An infrared receiver sits behind the top of a window robot's cover and has to see the remote while it stays hidden and dry. The cover is 1.8 mm thick there and arched along its length with a radius of 520 mm; its opening has half-round ends and measures 46.4 mm across the body by 20.4 mm along it, with its centre 76 mm from the arch's crest. Under the cover a circuit board leaves at least 9 mm, and collars for a button and lamps begin 14 mm from the opening's centre on both sides along the body. Fingers press on it, rain falls on it, and a year's supply is 50,000.

The piece must pass infrared, look black and stand a push, so it is moulded in polycarbonate with an infrared-clear dye.

It goes in from below. The visible part is 46 x 20 mm, which leaves 0.2 mm all round, and its face follows the cover's 520 mm arch, so that it lies flush and holds no water. A flange of 50 x 24 mm, 1.2 mm thick, overlaps the opening's edge by 1.8 mm. Adhesive on that overlap seals it, and the collars on either side stay clear by about 2 mm.

A finger's push tends to peel the flange off the cover, so the glue line runs unbroken round the whole edge. Behind the visible face a recess of 43 x 17 mm leaves an even 1.6 mm pane, which keeps sink marks off the surface and dims the signal evenly. The mould parts on the flange's arched underside.

CAD program (CadQuery, mm):

```python
"""Receiver window. Infrared window, stuck under the cover by its flange."""

import math
import cadquery as cq

LENGTH, WIDTH, HEIGHT = 295, 142, 100
WALL, THIN_WALL, RIB = 1.8, 1.6, 1.2
ARCH_R = 520
WINDOW_Y, WINDOW_L, WINDOW_W = 76, 46, 20


def slot(length, width, at=(0, 0)):
    return cq.Workplane("XY").pushPoints([at]).slot2D(length, width)


def top_z(y, inset=0):
    """Height of the arched top, or of a face that far under it."""
    return HEIGHT - ARCH_R + math.sqrt((ARCH_R - inset) ** 2 - y * y)


def arch(inset=0):
    """All that lies under the arched top."""
    edge = top_z(LENGTH * 0.6, inset)
    return (
        cq.Workplane("YZ")
        .moveTo(-LENGTH * 0.6, edge)
        .threePointArc((0, HEIGHT - inset), (LENGTH * 0.6, edge))
        .lineTo(LENGTH * 0.6, 0)
        .lineTo(-LENGTH * 0.6, 0)
        .close()
        .extrude(WIDTH, both=True)
    )


def arched(plan, low, high):
    """The plan between two arches, as drawn at the cover's face; low and high are depths under that face."""
    return plan.extrude(HEIGHT + 10).intersect(arch(high)).cut(arch(low))


window = (
    arched(slot(WINDOW_L, WINDOW_W, (0, WINDOW_Y)), WALL + 0.5, 0)
    .union(arched(slot(WINDOW_L + 4, WINDOW_W + 4, (0, WINDOW_Y)), WALL + RIB, WALL))
    .cut(arched(slot(WINDOW_L - 3, WINDOW_W - 3, (0, WINDOW_Y)), 2 * WALL, THIN_WALL))
)

result = window
```
